The spray tank of our drone is HDPE, moulded without any thread, and needs a filler neck. It goes on a flat round face, 161 mm across, that leans 25 degrees forward and has a 112 mm hole. Heights below are from that face.

The screw cap has an M130 x 4 thread. Its rim comes down to 9 mm, and its inner floor ends at 32.5 mm with a soft flat seal 3 mm thick, which should be squeezed by 0.5 mm. A strainer basket hangs in the neck: its body is 111.4 mm across, its rim 117.4 mm across and 2.4 mm thick. The rim must not hold the cap off its seal.

The filling gun needs 90 mm clear. The joint to the tank has to stay tight for years against pesticide and fertiliser, and the operator leans on the neck while filling. One per drone, 100 a year.

It has to become one with an HDPE tank, so it is HDPE as well and is welded on. For 100 a year a mould does not pay; the neck is turned and threaded from thick tube.

A flange 150 mm across and 6 mm thick gives a weld ring 19 mm wide round the 112 mm bore, which also takes the operator's weight. The weld squeezes a bead into the bore, where the strainer has little room, so the bead is cut flush before the basket goes in. Above the flange a relief of 6 mm lets the threading tool run out. The M130 x 4 thread follows up to the top at 30 mm, where the cap's seal is squeezed from 3 to 2.5 mm.

The strainer's seat is turned into the top, 118 mm wide and 3 mm deep. The 2.4 mm rim so lies 0.6 mm below the neck's edge, and the seal meets the neck first. A flat land of 4 mm remains for it outside the seat. The thread's start is chamfered by 2 mm, so that the cap finds it easily.

The model, in CadQuery:

```python
"""Tank neck."""

import cadquery as cq

NECK_D, NECK_PITCH, NECK_BORE, NECK_FLANGE, NECK_T, NECK_H = 130, 4, 112, 150, 6, 30
STRAINER_RIM = (118, 3)  # its seat in the neck


def turned(profile):
    """A solid of revolution about z, from its points (r, z)."""
    return cq.Workplane("XZ").polyline(profile).close().revolve(360, (0, 0, 0), (0, 1, 0))


def neck_profile():
    r, relief = NECK_D / 2, NECK_D / 2 - NECK_PITCH * 0.7
    return [(NECK_FLANGE / 2, 0), (NECK_FLANGE / 2, NECK_T), (relief, NECK_T), (relief, NECK_T + 6), (r, NECK_T + 6), (r, NECK_H - 2), (r - 2, NECK_H)]


NECK_SEAT = [(STRAINER_RIM[0] / 2, NECK_H), (STRAINER_RIM[0] / 2, NECK_H - STRAINER_RIM[1]), (NECK_BORE / 2, NECK_H - STRAINER_RIM[1])]

result = turned([(NECK_BORE / 2, 0), *neck_profile(), *NECK_SEAT])
```
